An encoder reads a small magnet on the end of a steel motor shaft. We need the part that holds that magnet, 300 a year.

Measure from the shaft's end face, outward positive. The shaft has a 6 mm bore, 7 deep. The magnet is a disc of 6 × 2.5 mm, magnetised across, and it will be glued. The sensor board's front face is at 8, and the magnet's outer face must stand 2.2 mm from it. A fixed steel plate with a 13 mm hole surrounds the part between 2 and 3.9.

The shaft turns at 3,000 rpm in both directions, and the magnet must neither slip nor wobble, since either one is an angle error. The holder sees only its own inertia, in a dry space that may reach 80 °C or more. The shaft must not draw off the magnet's field.

A steel holder would short the magnet's field, so I use brass, which is non-magnetic and turns easily. It is one small piece from bar.

A pin of 6.03 mm, 6 long, is pressed into the shaft's bore. That centres the holder and stops it slipping without glue or a screw. The bore is 1 mm deeper than the pin, so the 10 mm head always seats on the shaft's end and sets the distance.

The head is 5.8 mm long, which puts the magnet's face at 5.8 and leaves the 2.2 mm asked for. The pocket is 6.1 mm across and 2.5 deep, with room for a film of glue, and 3.3 mm of brass stays between magnet and shaft. The head clears the steel plate by 1.5 mm all round.

The pocket is cut with the part held on its finished pin, so that magnet and shaft share an axis.

The part in build123d (millimetres):

```python
"""Magnet holder.

The solid's zero is the inner end of its pin, with z outward, so the shaft's end face lies at z = 6.
Names that begin with Z_ are places along the motor's axis, on a scale where that face is at 177.
"""

from build123d import *

EDGE = 0.5  # chamfer and lead-in
BREAK = 0.3  # broken edge
TIGHT = 0.03
Z_REAR_PLATE_END = 157
Z_SHAFT_END = 177
BRAKE_L = 22
STANDOFF_L = 6
SENSE_MAGNET, SENSE_GAP, HOLDER_D, HOLDER_PIN = (6, 2.5), 2.2, 10, (6, 6)  # the gap is from magnet to board
Z_SHIELD = Z_REAR_PLATE_END + BRAKE_L
Z_ENCODER = Z_SHIELD + STANDOFF_L
Z_HOLDER, Z_HOLDER_END = Z_SHAFT_END - HOLDER_PIN[1], Z_ENCODER - SENSE_GAP
HOLDER_OUTSIDE = [(HOLDER_PIN[0] + TIGHT, Z_HOLDER, EDGE), (HOLDER_PIN[0] + TIGHT, Z_SHAFT_END), (HOLDER_D, Z_SHAFT_END), (HOLDER_D, Z_HOLDER_END, BREAK)]
HOLDER_INSIDE = [(0, Z_HOLDER_END - SENSE_MAGNET[1]), (SENSE_MAGNET[0] + 0.1, Z_HOLDER_END - SENSE_MAGNET[1]), (SENSE_MAGNET[0] + 0.1, Z_HOLDER_END)]


def half_section(outline, origin=0):
    """The half section of a turned piece whose own zero lies at the station origin."""
    with BuildSketch(Plane.XZ) as section:
        Polygon(*[(d / 2, z - origin) for d, z, *_ in outline], align=None)
        for d, z, *corner in outline:
            if corner:
                vertex = section.vertices().sort_by_distance((d / 2, z - origin, 0))[0]
                chamfer(vertex, corner[0]) if corner[0] else fillet(vertex, corner[1])
    return section.sketch


def solid_end(outline, index):
    return (0, outline[index][1])


with BuildPart() as holder:
    revolve(half_section([solid_end(HOLDER_OUTSIDE, 0), *HOLDER_OUTSIDE, *HOLDER_INSIDE[::-1]], Z_HOLDER), Axis.Z)

result = holder.part
```
